Each boom of our survey drone hangs under the wing on M5 bolts, and comes off after every day's work. At the rear bolt the stack is a nylon post in the wing, a nylon saddle and a thin plastic boom skin, all of which would creep under the bolt's preload of about 4.4 kN. We need a part that takes the preload instead, stays in the wing, and locates the saddle sideways.

Measured down from the underside of the bolt's head (8.5 mm across):
- the saddle begins at 16.5 mm and ends at the boom's top, at 30 mm;
- the boom skin has an 11 mm hole;
- an aluminium block with a 6.6 mm hole lies at 31.4 mm.

Post and saddle can be bored to suit. The head goes in through a 14 mm hole in the wing's upper skin. 200 a year.

What is wanted is a metal column from bolt head to block, so that nothing soft is clamped. I turn it from 6061-T6 bar, 31.4 mm long, with a 5.5 mm bore for the M5 bolt.

The outside is 10 mm, which passes the 11 mm hole in the boom skin. The lower edge has a 0.5 mm chamfer, so that it finds the saddle's bore each time the boom goes on. That leaves a ring from 9 mm down to the block's 6.6 mm hole, 29 mm². At 4.4 kN it bears 150 MPa, against 240 yield; under the bolt's head it is much the same. The shank itself sees 80 MPa.

At the top a flange of 12 × 1.5 mm carries the whole bolt head and stops the bush in the post, where it is bonded. It still passes the 14 mm access hole, so the bush can go in after the wing is closed.

CAD program (CadQuery, mm):

```python
"""Rear bolt bush."""

import cadquery as cq

BOND = 0.1  # glue line
CLEAR = {2: 2.2, 3: 3.4, 4: 4.5, 5: 5.5}  # clearance holes, ISO 273
BOLT_SEATS = (400, 390)
BUSH_D, BUSH_FLANGE = 10, (12, 1.5)  # the bushes that the boom's bolts tighten on
BOOM_Z = 332
BOOM_SKIN = 1.2
BOOM_H = 28

k = 1

length, r, (flange, thick) = BOLT_SEATS[k] - BOOM_Z - BOOM_H + BOOM_SKIN + 2 * BOND, BUSH_D / 2, BUSH_FLANGE

result = (
    cq.Workplane("XZ")
    .polyline([
        (CLEAR[5] / 2, -length),
        (r - 0.5, -length),
        (r, 0.5 - length),
        (r, -thick),
        (flange / 2, -thick),
        (flange / 2, 0),
        (CLEAR[5] / 2, 0),
    ])
    .close()
    .revolve(360, (0, 0, 0), (0, 1, 0))
)
```
